A trumpet's first valve redirects air when a finger pushes its piston down 15.5 mm. Angles run anticlockwise from above; depths are below the casing's rim.

- Casing bore: 17 mm H6. Ports: A 30°, 41.5 mm; B 145°, 50.5 mm; C 260°, 50.5 mm; D 215°, 33.5 mm.
- Up, A joins B. Down, B joins C and A joins D. Every passage has the tubes' 11.7 mm bore.
- A spring barrel stands on top. Its foot is a 15.27 mm disc, 1.5 mm thick, with a flat 5.785 mm from the axis facing 215° and 3.1 mm corners. Its underside is 4 mm deep with the piston up.
- A fixed key hangs 1.5 mm below the rim; the cap's floor is at 88.5 mm.
- A 1.6 N spring returns it, so mass counts.
- It seals by its fit, in oil and wet breath.
- It must be told from two similar pistons.
- We can't form curved liners.
- 1,500 a year.

Without liners, the passages have to be cut in solid metal. I use nickel silver bar, which resists wet breath and runs well in a brass casing, and ball-mill each 11.7 mm passage from both mouths to a knee. The knees are placed to keep about 0.8 mm between passages.

The mouths for B and C come so close that only a sliver would remain. An 8 mm hole removes it, and the casing's wall closes the gap.

To save mass, overlapping 6 mm holes hollow both ends and stop at least 0.8 mm from the passages. The lower end also has a 15.3 mm pocket, 5.5 mm deep.

The body is 60.5 mm long and ground to 16.986 mm, so the least clearance is 0.014 mm. Its top stays 1 mm below the key. A lead at the lower edge helps it into the bore.

A D-shaped seat in the top sets the barrel's angle, and one drilled dot marks the first valve.

The part in FreeCAD (millimetres):

```python
"""First piston, drawn up. Heights run upward, with the casing's rim at z = 92."""

import FreeCAD as App
import Part
from FreeCAD import Vector
from math import ceil, cos, hypot, radians, sin, sqrt, tan

TUBE_D = 12.7
WALL = 0.5
BORE = TUBE_D - 2 * WALL
CASING_BORE = 17
PISTON_PLAY = 0.014  # least, on the diameter: ground to h6 in a bore honed to H6, and sealed by the oil film alone
STROKE, PISTON_D, PISTON_Z, SKIRT_BORE, SKIRT_DEPTH = 15.5, CASING_BORE - PISTON_PLAY, (29, 89.5), 15.3, 5.5
PISTON_LEAD = 0.65
KNEES = ((1.3, 0.6, 45.4), (-1.9, -1.8, 58), (0.3, 0.4, 70.8))  # where the three passages turn, so that a wall stays between them
HOLLOW_D, HOLLOW_COUNT, PASSAGE_WALL, WINDOW_D, DRILL_POINT = 6, 8, 0.8, 8, 118
SEAT_FLAT, SEAT_R, SEAT_DEPTH, MARK_D, MARK_AT, MARK_DEPTH = 5.8, 3.1, 1.5, 1, 6.9, 0.5
KNUCKLE_R, SHORT_TURN, LONG_TURN, LINK_TURN = 8, 35, 80, 60
SHORT_START, LONG_START, CROOK_PITCH = 9, 12.5, 21


def offset_of(start, turn):
    """How far beside its slide a knuckle's bend ends, from the valve's axis."""
    a = radians(turn)
    return start * sin(a) + KNUCKLE_R * (1 - cos(a))


SHORT_Y, LONG_Y = offset_of(SHORT_START, SHORT_TURN), offset_of(LONG_START, LONG_TURN)
LOW, MID = 41.5, 50.5
FIRST_HIGH = LOW + sqrt(CROOK_PITCH**2 - (LONG_Y - SHORT_Y) ** 2)
PORTS = ((LINK_TURN / 2, MID), (180 - SHORT_TURN, LOW), (180 + LONG_TURN, LOW), (180 + SHORT_TURN, FIRST_HIGH))
KEY_ANGLE = PORTS[3][0]  # the fixed key stands over the highest port


def polar(r, angle, z=0):
    return Vector(r * cos(radians(angle)), r * sin(radians(angle)), z)


def passages():
    """(mouth, knee, mouth) of three passages. With the piston up, the first joins the open path; with it down, the other two lead through the loop."""
    mid, low, loop_low, loop_high = PORTS
    lines = []
    for ends, rise, knee in zip(((mid, low), (low, loop_low), (mid, loop_high)), (0, STROKE, STROKE), KNEES):
        first, second = (polar(CASING_BORE / 2, angle, z + rise) for angle, z in ends)
        lines.append((first, Vector(*knee), second))
    return lines


def window():
    """The two mouths of the middle passage lie so close that the sliver between them is drilled out; the casing's wall closes the gap."""
    first, knee, second = passages()[1]
    way = (first - knee).normalize() + (second - knee).normalize()
    return Part.makeCylinder(WINDOW_D / 2, PISTON_D, knee, Vector(way.x, way.y, 0))


def hollows(way):
    """Floors of the overlapping holes that hollow the piston's top (1) or bottom (-1), each sunk to a wall's thickness from the passages."""
    spots = [knee + (mouth - knee) * (k / 20) for first, knee, second in passages() for mouth in (first, second) for k in range(30)]
    reach, ring, floors = BORE / 2 + PASSAGE_WALL, (SKIRT_BORE - HOLLOW_D) / 2 - 0.1, []
    steps = range(1, HOLLOW_COUNT - 1) if way > 0 else range(HOLLOW_COUNT)  # none under the seat's flat
    for at in [Vector(0, 0, 0), *(polar(ring, KEY_ANGLE + (k + 0.5) * 360 / HOLLOW_COUNT) for k in steps)]:
        gaps = [(way * p.z, max(0, hypot(p.x - at.x, p.y - at.y) - HOLLOW_D / 2)) for p in spots]
        floor = max(z + sqrt(reach**2 - gap**2) for z, gap in gaps if gap < reach)
        floors.append(Vector(at.x, at.y, way * ceil(2 * floor) / 2))
    return floors


def turned(points):
    """Solid turned about the z axis from a closed (radius, height) outline."""
    outline = Part.makePolygon([Vector(x, 0, z) for x, z in points + points[:1]])
    return Part.Face(outline).revolve(Vector(0, 0, 0), Vector(0, 0, 1), 360)


def piston_body():
    (z0, z1), r = PISTON_Z, PISTON_D / 2
    return turned([
        (0, z0 + SKIRT_DEPTH), (SKIRT_BORE / 2, z0 + SKIRT_DEPTH), (SKIRT_BORE / 2, z0),
        (r - PISTON_LEAD, z0), (r, z0 + 2 * PISTON_LEAD),
        (r, z1 - 0.3), (r - 0.3, z1), (0, z1),
    ])


def seat():
    """The barrel's seat in the piston: the flat sets the barrel's angle to the ports."""
    r = SKIRT_BORE / 2
    half = sqrt(r**2 - SEAT_FLAT**2)
    z = PISTON_Z[1] - SEAT_DEPTH
    start, end = Vector(SEAT_FLAT, half, z), Vector(SEAT_FLAT, -half, z)
    arc = Part.Arc(start, Vector(-r, 0, z), end).toShape()
    flat = Part.LineSegment(end, start).toShape()
    solid = Part.Face(Part.Wire([arc, flat])).extrude(Vector(0, 0, SEAT_DEPTH))
    corners = [e for e in solid.Edges if e.BoundBox.ZLength > SEAT_DEPTH / 2]
    return solid.makeFillet(SEAT_R, corners).rotated(Vector(0, 0, 0), Vector(0, 0, 1), KEY_ANGLE)


def mark():
    """One dot keeps the piston with its casing."""
    point = MARK_D / 2 / tan(radians(DRILL_POINT / 2))
    dot = turned([(0, 0), (MARK_D / 2, 0), (MARK_D / 2, -MARK_DEPTH), (0, -MARK_DEPTH - point)])
    return dot.translated(polar(MARK_AT, KEY_ANGLE, PISTON_Z[1]))


# The shop can't bend or ball out port liners, so the full-bore passages are cut in bar, which is hollowed from both ends
piston = piston_body()
for first, knee, second in passages():
    start, end = first * 2 - knee, second * 2 - knee
    path = Part.makePolygon([start, knee, end])
    profile = Part.Wire(Part.makeCircle(BORE / 2, start, knee - first))
    passage = path.makePipeShell([profile], True, False, 2)  # solid, not Frenet, round corner
    piston = piston.cut(passage)
piston = piston.cut(window())
piston = piston.cut(seat())
for way in (1, -1):
    for floor in hollows(way):
        piston = piston.cut(Part.makeCylinder(HOLLOW_D / 2, 20, floor, Vector(0, 0, way)))
piston = piston.cut(mark())

result = piston.removeSplitter()
Part.show(result)
```
